- Keeps dust out of a robot joint's electronics, between the housing's rim and its lid.
- The housing is a round barrel, 118 mm outside with a 3.5 mm wall. Its rim is cut by a plane that leans 20° from square to the axis.
- The lid's rim runs parallel to it. The lid stands on posts of its own, which fix the gap between the rims at 1.35 mm.
- The housing is cast and painted and the lid is plastic, so the gap varies a little.
- The lid has four small screws and is opened for service.
- Three per robot, 150 a year; dry rooms.

The slanted cut turns the round rim into an ellipse, longer by 1 / cos 20° = 1.064. The rim still lies in one plane, so the gasket can be cut flat from sheet; no moulding is needed at 150 a year.

Outside it measures about 125.1 x 117.6, and inside 118.5 x 111.4. That keeps it 0.2 inside both edges of the wall across the short axis, so it neither sticks out nor hangs into the electronics. From outside its edge shows as a thin line in the gap.

Closed-cell foam, 2 thick, is pressed to 1.35, a squeeze of 0.65 or about a third. This takes up paint and casting errors, yet is soft enough for four small screws and a plastic lid. A hard rubber sheet could push the lid off its posts instead. Laser cutting handles the narrow ring, 3.1 wide on the short axis.

CAD program (FreeCAD, mm):

```python
"""Large lid gasket."""

import math
import FreeCAD as App
import Part
from FreeCAD import Vector

RIM_SLANT = 20
GASKET = 2
r = 59
wall = 3.5

stretch = 1 / math.cos(math.radians(RIM_SLANT))


def elliptic_disc(radius):
    """An elliptic disc, stretched along x, as thick as the gasket."""
    edge = Part.Ellipse(Vector(0, 0, 0), radius * stretch, radius).toShape()
    return Part.Face(Part.Wire(edge)).extrude(Vector(0, 0, GASKET))


gasket = elliptic_disc(r - 0.2).cut(elliptic_disc(r - wall + 0.2))

result = gasket.Solids[0]
Part.show(result)
```
